The front of a welded motor box is closed by a lid that carries the cables' two junction blocks. The box is 2 mm steel sheet, too thin to hold the lid's screws or a gasket. We need a frame round the opening that does both.

Take the box's lower outer corner, seen from the front, as datum. The box is 153 mm wide and 216 mm high over its sheet, whose edges are welded to the frame's back. The lid is 4 mm thick and as large as the box. A 1 mm rubber gasket under it is pressed to 0.8 mm.

The opening is also the way in for service. A valve block 24 mm wide and 36 mm high comes out through it, straight to the front after being lifted off the floor. Its centre is 25 mm in from the datum. Hands must reach the plugs behind the motor.

Flood coolant hits the lid, and the cables tug at it. One frame a box, 300 a year.

Thread length sets the thickness. In the box's 2 mm sheet an M4 screw would find fewer than three turns. A 4 mm frame gives 4 / 0.7 = 5.7 turns, and an M4 × 10 screw reaches right through it after 4 mm of lid and 0.8 mm of gasket.

The frame is laser-cut from DC01 steel, which welds well to the steel box. Its ten holes are drilled and tapped only after welding, so heat can't pull them out of place. The box is then powder coated with the threads masked.

Outside it matches the box at 153 × 216 mm. The rim is 12 mm wide, which leaves an opening of 129 × 192 mm. The valve block's side is 25 − 12 = 13 mm from the box's edge, so it passes with 1 mm to spare.

The holes lie 7 mm from the outer edge. That puts them 3 mm clear of the welded sheet and leaves 3 mm of metal toward the opening. They are at most 88 mm apart.

CAD program (CadQuery, mm):

```python
"""Cable frame, seen from the front: x to the right, y up, z toward the lid.

The origin is the middle of its back; the box's lower outer corner is at x = -76.5, y = -108.
"""

import cadquery as cq

INNER = 282
LENGTH = 115
OUTER, JOINT_Z, TOP_Z = INNER + LENGTH, 117, 333
FRAME_T = 4
RIM = 12
BOX_END = -550


def both(*values):
    return [s * v for v in values for s in (-1, 1)]


CABLE_LID_HOLES = [(x, y) for x in both(69.5) for y in (-82, 0, 82)] + [(x, y) for x in both(44) for y in both(101)]

BOX_HALF = (TOP_Z - JOINT_Z) / 2
CABLE_LID = (-OUTER - BOX_END, 2 * BOX_HALF)

result = (
    cq.Workplane("XY")
    .box(*CABLE_LID, FRAME_T, centered=(True, True, False))
    .edges("|Z")
    .fillet(2)
    .faces(">Z")
    .workplane(origin=(0, 0, 0))
    .rect(CABLE_LID[0] - 2 * RIM, CABLE_LID[1] - 2 * RIM)
    .cutThruAll()
    .faces(">Z")
    .workplane(origin=(0, 0, 0))
    .pushPoints(CABLE_LID_HOLES)
    .hole(4)
)
```
